- Fastest compound gear of a servo: 2,030 rpm, 9 mN m at stall, reversing. 200,000 a year.
- Heights from the gear deck, mm. It turns on a fixed 1.2 steel pin.
- Round the pin's foot stands a boss 0.7 high, 2.5 across at the top and 3.1 at the deck.
- Driver, 9.0 away: 9 teeth, module 0.3, 20°, shift +0.45, from 0 to 1.8.
- Driven wheel on the driver's axis: 50 teeth, module 0.3, 25°, shift -0.3, from 1.7 to 3.0.
- Backlash 0.054 and 0.045.
- Another gear on the same pin begins at 3.3.
- A hood over the driver has its underside at 2.1. The gear goes in before the pin: lowered 0.8 off its axis, slid under the hood 0.5 above its final height, then dropped.
- A groove in the deck, 0.4 deep, runs from radius 2.0 to 3.6.
- Greased, -10 to 60 °C, humid at times.

Fine teeth leave little backlash, so the gear mustn't swell with damp. Acetal hardly does, and it slides well on steel. The loads are small: 9 / 1.5 = 6 N at the pinion.

The centres set the teeth: 51 on the wheel and 10 on the pinion. The wheel is 1.1 mm thick and sits 0.3 mm above the deck. Raised by 0.5 mm for the slide, its top is at 1.9 mm, still 0.2 mm under the hood.

A tapered recess, 0.5 mm deep, drops over the boss. It centres the gear while the pin goes in and carries it afterwards. The bore is 1.25 mm, for 0.05 mm of play.

Both sets of teeth and the bore are formed in the same half of the mould, so they run true to each other. Three pin gates feed the web from below at radius 2.8 mm, where the deck's groove clears their stubs.

CAD program (CadQuery, mm):

```python
"""First gear. Z = 0 is the wheel's underside, 0.3 above the gear deck."""

from math import acos, cos, pi, radians, sin, tan
import cadquery as cq

STAGES = [(0.3, 9, 51, 20, 0.45, 0, 0.18),
          (0.3, 10, 50, 25, 0.3, -0.05, 0.2), (0.4, 10, 35, 25, 0.3, -0.1, 0.2), (0.4, 16, 41, 22.5, 0.2, 0.15, -0.05)]
LEAD_IN = 0.3
NEST_R = 1.25
NEST_H = 0.5
END_PLAY = 0.1
FIRST_FACE = 1.1
FIRST_H = 2.9
GEAR_BORE = 1.25


def tip_radius(module, teeth, shift, *_):
    return module * (teeth / 2 + 1 + shift)


def gear_body(z, height, module, teeth, shift, pressure_angle, thinning, turn=0):
    """Involute teeth with a full root radius, one of them on +X (turned by a share of the pitch)."""
    pressure = radians(pressure_angle)
    base, tip = module * teeth / 2 * cos(pressure), tip_radius(module, teeth, shift)
    start, root = tip - 2 * module, tip - 2.25 * module

    def flank(r, side):
        roll = acos(min(base / r, 1))
        half_gap = (pi / 2 - 2 * shift * tan(pressure) + thinning) / teeth - (tan(pressure) - pressure) + (tan(roll) - roll)
        return r * cos(half_gap), side * r * sin(half_gap)

    radii = [start + 0.41 * module * k for k in range(6)]
    left, right = [flank(r, 1) for r in radii], [flank(r, -1) for r in radii]
    gap = (
        cq.Workplane("XY", origin=(0, 0, z))
        .spline(left)
        .lineTo(tip + module, 0)
        .lineTo(*right[-1])
        .spline(right[-2::-1], includeCurrent=True)
        .threePointArc((root, 0), left[0])
        .close()
        .extrude(height)
        .val()
    )
    gaps = (
        cq.Workplane("XY")
        .polarArray(0, (0.5 + turn) * 360 / teeth, 360, teeth)
        .eachpoint(lambda loc: gap.moved(loc))
    )
    return cq.Workplane("XY", origin=(0, 0, z)).circle(tip).extrude(height).cut(gaps)


def pinion_of(stage):
    module, teeth, _, pressure_angle, shift, thinning, _ = STAGES[stage]
    return module, teeth, shift, pressure_angle, thinning


def wheel_of(stage):
    module, _, teeth, pressure_angle, shift, _, thinning = STAGES[stage]
    return module, teeth, -shift, pressure_angle, thinning


wheel = gear_body(0, FIRST_FACE, *wheel_of(0))
pinion = gear_body(FIRST_FACE, FIRST_H - FIRST_FACE, *pinion_of(1), turn=0.5)
nest = cq.Workplane(obj=cq.Solid.makeCone(NEST_R + END_PLAY + LEAD_IN, NEST_R + END_PLAY, NEST_H))

gear = (
    wheel.union(pinion)
    .cut(nest)  # sits over the deck's boss
    .faces(">Z").workplane(origin=(0, 0, 0)).hole(GEAR_BORE)
    .edges(cq.selectors.NearestToPointSelector((0, 0, FIRST_H))).chamfer(LEAD_IN)
)

result = gear
```
